One sixth of a turn of this part frees a tight cuff, so it must be easy to find and turn with weak or wet fingers. It sits on a shaft over a crank; heights count from the crank's top face. The shaft is 4.5 mm round, with flats 2.5 mm apart from 3.2 mm up, and ends 13.4 mm up. Its last 2.5 mm are square, 2.5 mm each way. A 1.4 mm hole crosses the flats at 6.8 mm. Below lies a 19 mm disc, 1 mm thick, with two screw heads that reach 2.8 mm up and 6.8 mm out. The inner side of the crank's handle circles 71 mm from the axis, and its hub is 44 mm across. The detent takes 0.17 N m. Thirty a year, in sweat and splashes.

Weak fingers want a wing, not a round grip. The wing is 41 mm long, 4.4 thick and 13.5 high from the knob's underside, so 0.17 N m takes 0.17 / 0.0205 = 8 N at its tip. It stands on a domed disc of 40 mm, which covers most of the crank's hub, and takes the disc with its screws in a conical recess 2.9 mm deep. The wing rises 8.5 mm above the dome's middle and 11.9 mm above its rim.

The socket follows the shaft's flats with 0.15 mm of play and lies along the wing. This leaves 0.9 mm of wall on each side above the dome, the part's weak spot; a 3 mm blend thickens the wing's foot. A cross pin, pressed in at the shaft's hole, keeps the knob on.

PETG stands sweat. It prints on its disc, in 0.1 mm layers for the dome, with supports only in the recess.

The model, in FreeCAD:

```python
"""Knob. The wing lies along x, and z = 0 is the knob's underside, 0.3 mm above the crank's top face.
CRANK_TOP, KNOB_Z and SHAFT_Z count from a level 32.3 mm below that face."""

import math

import FreeCAD as App
import Part
from FreeCAD import Vector

PLAY = 0.3
PIN_PRESS = 0.02
HOUSING_TOP = 26
WASHER_T = 2
SHAFT_D = 4.5
SHAFT_W = 2.5
SHAFT_SQUARE = 2.5
CRANK_SCREW_R = 4.7
RETAINER_D = 19
CAM_Z = 0
CRANK_Z = HOUSING_TOP + WASHER_T + PLAY
CRANK_T = 4
CRANK_TOP = CRANK_Z + CRANK_T
KNOB_Z, KNOB_D, KNOB_RIM, KNOB_DOME = CRANK_TOP + PLAY, 40, 1.6, 5
WING_L = 41
WING_T = 4.4
WING_H = 13.5
WING_BLEND = 3
KNOB_PIN_D, KNOB_PIN_L, KNOB_PIN_H, KNOB_PIN_SEAT = 1.4, 5, 6.5, 2.4  # ISO 8746 grooved pin
KNOB_RECESS, SOCKET_PLAY = 2.9, 0.15
SHAFT_Z, SHAFT_L = CAM_Z + 1.2, 44.5

X, Y, Z = Vector(1, 0, 0), Vector(0, 1, 0), Vector(0, 0, 1)


def round_ended(length, width, radius, height):
    """Prism on z = 0 with flats along x and an arc at each end."""
    y = width / 2
    x = length / 2 - radius + math.sqrt(max(radius**2 - y**2, 0))
    a, b, c, d = Vector(x, -y, 0), Vector(x, y, 0), Vector(-x, y, 0), Vector(-x, -y, 0)
    outline = [
        Part.Arc(a, Vector(length / 2, 0, 0), b),
        Part.LineSegment(b, c),
        Part.Arc(c, Vector(-length / 2, 0, 0), d),
        Part.LineSegment(d, a),
    ]
    return Part.Face(Part.Wire([g.toShape() for g in outline])).extrude(Vector(0, 0, height))


# domed disc
sphere = ((KNOB_D / 2) ** 2 + (KNOB_DOME - KNOB_RIM) ** 2) / (2 * (KNOB_DOME - KNOB_RIM))
centre = Vector(0, 0, KNOB_DOME - sphere)
knob = Part.makeCylinder(KNOB_D / 2, WING_H).common(Part.makeSphere(sphere, centre))

# wing
wing = round_ended(WING_L, WING_T, WING_T / 2, WING_H)
wing = wing.makeFillet(0.5, [e for e in wing.Edges if e.CenterOfMass.z > WING_H - 0.01])
knob = knob.fuse(wing).removeSplitter()

# blend at the wing's foot, which follows the dome
y = WING_T / 2 + WING_BLEND
z0 = KNOB_DOME - 1
z1 = z0 + WING_BLEND + 0.5
profile = Part.Face(Part.makePolygon([
    Vector(0, -y, z0), Vector(0, y, z0), Vector(0, y, z1), Vector(0, -y, z1), Vector(0, -y, z0),
]))
for side in (-1, 1):
    p = Vector(0, side * (y - 0.02), KNOB_DOME + WING_BLEND - 0.25)
    profile = profile.cut(Part.Face(Part.Wire(Part.makeCircle(WING_BLEND, p, X))))
blend = profile.Faces[0].rotated(centre, Y, -30).revolve(centre, Y, 60)
blend = blend.common(Part.makeCylinder(KNOB_D / 2 - 0.2, WING_H))
knob = knob.fuse(blend).removeSplitter()

# room for the retainer and its screws
knob = knob.cut(Part.makeCone(RETAINER_D / 2 + 2, CRANK_SCREW_R + 2.2, KNOB_RECESS))

# socket for the shaft's flats
socket_d = SHAFT_D + SOCKET_PLAY
socket_w = SHAFT_W + SOCKET_PLAY
socket_h = SHAFT_Z + SHAFT_L - SHAFT_SQUARE + PLAY - KNOB_Z
knob = knob.cut(round_ended(socket_d, socket_w, socket_d / 2, socket_h))
knob = knob.cut(Part.makeBox(socket_w, socket_w, WING_H, Vector(-socket_w / 2, -socket_w / 2, 0)))

# cross pin and the seat of its head
seat = Vector(0, KNOB_PIN_SEAT, KNOB_PIN_H)
pin_l = KNOB_PIN_L + 2
knob = knob.cut(Part.makeCylinder((KNOB_PIN_D - PIN_PRESS) / 2, pin_l, seat - Vector(0, pin_l, 0), Y))
knob = knob.cut(Part.makeCylinder(1.5, 3, seat, Y))

result = knob.removeSplitter()
Part.show(result)
```
